A 55 g indoor drone stands on four feet, one below each motor. The same part should cushion the motor from the shock of landing.

- Datum: the ground, on the motor's axis.
- The motor's flat underside is at 5.3 mm. Its leads come out of that underside from a radius of 2.8 mm outward and must not be pinched.
- Below the motor is a plastic floor, its top at 4.3 mm and its lowest face at 2.7 mm, with a 2.0 mm hole through it on the axis.
- The motor goes in from above, after this part, and stays in place by itself.
- Worst steady load: a finger pressing on the craft with 10 N, plus its weight, shared by four feet, or 2.6 N each.
- It must not mark school floors or drop out in flight.
- Yearly need: 200,000.

A foot that cushions, grips and leaves no mark asks for a soft rubber. Silicone suits it, and a turned shape this small is compression moulded in many cavities, parted at the underside of the pad.

The pad is 4.4 mm across and 1 mm thick, so it fills the gap between floor and motor. Its radius of 2.2 mm stays inside the leads at 2.8 mm. It can't pass the 2.0 mm hole, so with the motor above it the part is trapped and needs no glue.

The stem tapers from 1.94 mm under the pad to 1.8 mm at the ground, which lets it drop through the hole. It reaches 2.7 mm below the plastic, and its tip is rounded by 0.6 mm. Under 2.6 N the stem above this rounding carries 2.6 / 2.54 mm² = 1 MPa. Silicone recovers from that, but how far the foot squashes needs a test.

The model, in CadQuery:

```python
"""Bumper. Silicone pad under a motor; its stem is the craft's foot."""

import cadquery as cq

MOTOR_Z = 5.3
POD_FLOOR = 4.3
FOOT_D = 2
BUMPER_D = 4.4

result = (
    cq.Workplane("XZ")
    .polyline([
        (0, 0),
        (FOOT_D / 2 - 0.1, 0),
        (FOOT_D / 2 - 0.03, POD_FLOOR),
        (BUMPER_D / 2, POD_FLOOR),
        (BUMPER_D / 2, MOTOR_Z),
        (0, MOTOR_Z),
    ])
    .close()
    .revolve(360, (0, 0), (0, 1))
    .faces("<Z")
    .edges("%CIRCLE")
    .fillet(0.6)
)
```
